This plate closes the back of a servo motor's stator housing, carries the rear bearing and holds a brake behind it; it must stay in place when the brake's housing is taken off. Measured from its front face and the shaft's axis, with angles anticlockwise from the right as seen from behind, both housings are 111 mm square, notched at the corners to 72 mm sides and a 56 mm radius, with recesses 101 mm wide and 5.5 deep; four M5 screws pass at 56.5 mm radius from 59°, and at that radius the stator housing has M4 threads at 31° and 211° and both have a 3 mm pin's hole at 121°. The 47 × 14 mm bearing ends level with the front face, carries 190 N and needs 2 mm behind it for a 39 × 46 mm wave washer of 150 N, while the 90 mm brake puts 8 N m on three M4 screws at 38 mm radius from 30°; joints must keep out water jets, and 5,000 are needed a year.

Two housings, a bearing and a brake must share one axis, so I put all their seats on one A380 die casting and turn it from both sides. The plate is 7 mm thick at the rim. A spigot 5 mm long on each face enters its housing with 0.04 mm of play and has a groove for a 1.5 mm O-ring.

The bearing's seat reaches forward in a 55 mm hub, which leaves a 4 mm wall, and runs 2 mm past the bearing for the washer. The 38 mm hole behind it leaves a ledge for the washer to push on. The brake centres in a 90 mm recess in the rear spigot.

The web is only 4 mm, so six ribs tie hub to rim, and three bosses lengthen the brake screws' threads. Two M4 heads sink 4.5 mm into the rear face: they hold the shield when the long screws are out, and the next housing still seats flat.

The part in CadQuery (millimetres):

```python
"""Rear shield."""

from math import cos, radians, sin, tan
import cadquery as cq

FRAME = 111
TIE_R = 56.5
TIE_ANGLE = 59
SHIELD_SINK_D = 8
SHIELD_SINK = 4.5
DOWEL_D = 3
PLATE_T = 7
NOTCH_AT, NOTCH_R = 36, 56
SPIGOT_D = 101
SPIGOT_L = 5
SPIGOT_PLAY = 0.04
CORD_GROOVE_W = 2
CORD_GROOVE_DEEP = 1.15
CORD_AT = 2.5
STOCK = 0.5
LEAD_IN = 0.5
BEARING_D = 47
HUB_D = 55
REAR_HUB_L = 15
SHOULDER_D = 38
WEB_AT = 3
RIM_D = 92
RIB_T = 4
WAVE_ROOM = 2
BRAKE_D = 90
BRAKE_PCD = 76
CLEAR = {3: 3.4, 4: 4.5, 5: 5.5}


def polar(r, angle):
    return r * cos(radians(angle)), r * sin(radians(angle))


def circle_of(r, count, first=0):
    return [polar(r, first + k * 360 / count) for k in range(count)]


TIES = circle_of(TIE_R, 4, TIE_ANGLE)
BRAKE_SCREWS = circle_of(BRAKE_PCD / 2, 3, 30)
SHIELD_SCREWS, DOWEL = circle_of(TIE_R, 2, 90 - TIE_ANGLE), polar(TIE_R, 180 - TIE_ANGLE)


def outline(points):
    """A closed sketch through (u, v) or (u, v, corner radius)."""
    sketch = cq.Sketch().polygon([p[:2] for p in points + points[:1]])
    for radius in sorted({p[2] for p in points if len(p) == 3}):
        corners = [cq.NearestToPointSelector((p[0], p[1], 0)) for p in points if p[2:] == (radius,)]
        sketch = sketch.reset().vertices(sum(corners[1:], corners[0])).fillet(radius)
    return sketch.reset()


def turned(points):
    """Revolves a half section of (r, z) about z."""
    return cq.Workplane("XZ").placeSketch(outline(points)).revolve(360, (0, 0, 0), (0, 1, 0))


def disc(d, z0, z1):
    return cq.Workplane("XY", origin=(0, 0, z0)).circle(d / 2).extrude(z1 - z0)


def ring(d, bore, z0, z1):
    return turned([(bore / 2, z0), (d / 2, z0), (d / 2, z1), (bore / 2, z1)])


def holes(points, d, z0, z1):
    return cq.Workplane("XY", origin=(0, 0, z0)).pushPoints(points).circle(d / 2).extrude(z1 - z0)


def frame_section():
    """The square with its corners notched for the mounting bolts."""
    section = (
        cq.Sketch()
        .circle(NOTCH_R)
        .rect(FRAME, FRAME, mode="i")
        .rect(FRAME, 2 * NOTCH_AT)
        .rect(2 * NOTCH_AT, FRAME)
        .clean()
        .vertices()
        .fillet(1.2)
    )
    return section.reset().wires().val()


def turn_spigot(d, face, way):
    """Faces a plate at z = face and turns its spigot, with O-ring groove and lead-in."""
    r, tip = (d - SPIGOT_PLAY) / 2, face + way * SPIGOT_L
    facing = turned([(FRAME, face), (r, face), (r, tip - way * LEAD_IN), (r - 2 * LEAD_IN, tip + way * LEAD_IN), (FRAME, tip + way * LEAD_IN)])
    middle = face + way * CORD_AT
    groove = ring(d + 1, d - 2 * CORD_GROOVE_DEEP, middle - CORD_GROOVE_W / 2, middle + CORD_GROOVE_W / 2)
    return facing.union(groove)


def bore_seat(d, mouth, floor):
    """A bored seat from z = mouth to its shoulder, with a lead-in."""
    way = 1 if floor > mouth else -1
    return turned([(0, mouth), (d / 2 + LEAD_IN, mouth), (d / 2, mouth + way * LEAD_IN), (d / 2, floor), (0, floor)])


def cast_rib(height):
    length, draft = (RIM_D - HUB_D) / 2 + 3, height * tan(radians(3))
    return (
        cq.Workplane("XY", origin=((HUB_D + RIM_D) / 4, 0, WEB_AT))
        .rect(length, RIB_T)
        .workplane(offset=-height)
        .rect(length - 2 * draft, RIB_T - 2 * draft)
        .loft()
    )


def plate_casting():
    """The rim with its machining stock, parted at its front face."""
    front = frame_section()
    plate = cq.Solid.makeLoft([
        front.moved(cq.Location(cq.Vector(0, 0, -STOCK))),
        front.scale(0.993).moved(cq.Location(cq.Vector(0, 0, PLATE_T + STOCK))),
    ])
    return cq.Workplane(obj=plate).cut(disc(RIM_D + 2, -STOCK, PLATE_T + STOCK))


def rear_shield_casting():
    spigot, hub, rim, seat, lip = SPIGOT_D / 2 + STOCK, HUB_D / 2, RIM_D / 2, BEARING_D / 2 - 0.3, SHOULDER_D / 2 - STOCK
    back, tip, pilot = PLATE_T + STOCK, PLATE_T + SPIGOT_L, BRAKE_D / 2 - 0.3
    casting = plate_casting().union(
        turned([(spigot + 1, -STOCK), (spigot + 0.2, -STOCK, 0.6), (spigot, -SPIGOT_L), (rim, -SPIGOT_L), (rim - 0.5, WEB_AT, 1.5), (hub + 0.8, WEB_AT, 1.5),
                (hub, -REAR_HUB_L), (seat, -REAR_HUB_L), (seat - 0.7, WAVE_ROOM - STOCK, 0.6), (lip, WAVE_ROOM - STOCK), (lip - 0.45, back),
                (pilot - 0.4, back, 0.6), (pilot, tip), (spigot, tip), (spigot + 0.2, back, 0.6), (spigot + 1, back)])
    )
    rib = cast_rib(6)
    for k in range(6):
        casting = casting.union(rib.rotate((0, 0, 0), (0, 0, 1), k * 60))
    for x, y in BRAKE_SCREWS:
        casting = casting.union(cq.Workplane(obj=cq.Solid.makeCone(4, 4.5, 6, cq.Vector(x, y, WEB_AT - 6))))
    return casting


result = (
    rear_shield_casting()
    .cut(turn_spigot(SPIGOT_D, 0, -1))
    .cut(turn_spigot(SPIGOT_D, PLATE_T, 1))
    .cut(bore_seat(BEARING_D, -REAR_HUB_L, WAVE_ROOM))
    .cut(bore_seat(BRAKE_D, PLATE_T + SPIGOT_L, PLATE_T))
    .cut(disc(SHOULDER_D, 0, PLATE_T))
    .cut(holes(TIES, CLEAR[5], 0, PLATE_T))
    .cut(holes(SHIELD_SCREWS, CLEAR[4], 0, PLATE_T))
    .cut(holes(SHIELD_SCREWS, SHIELD_SINK_D, PLATE_T - SHIELD_SINK, PLATE_T))
    .cut(holes([DOWEL], DOWEL_D, 0, PLATE_T))
    .cut(holes(BRAKE_SCREWS, 4, -SPIGOT_L, PLATE_T))
)
```
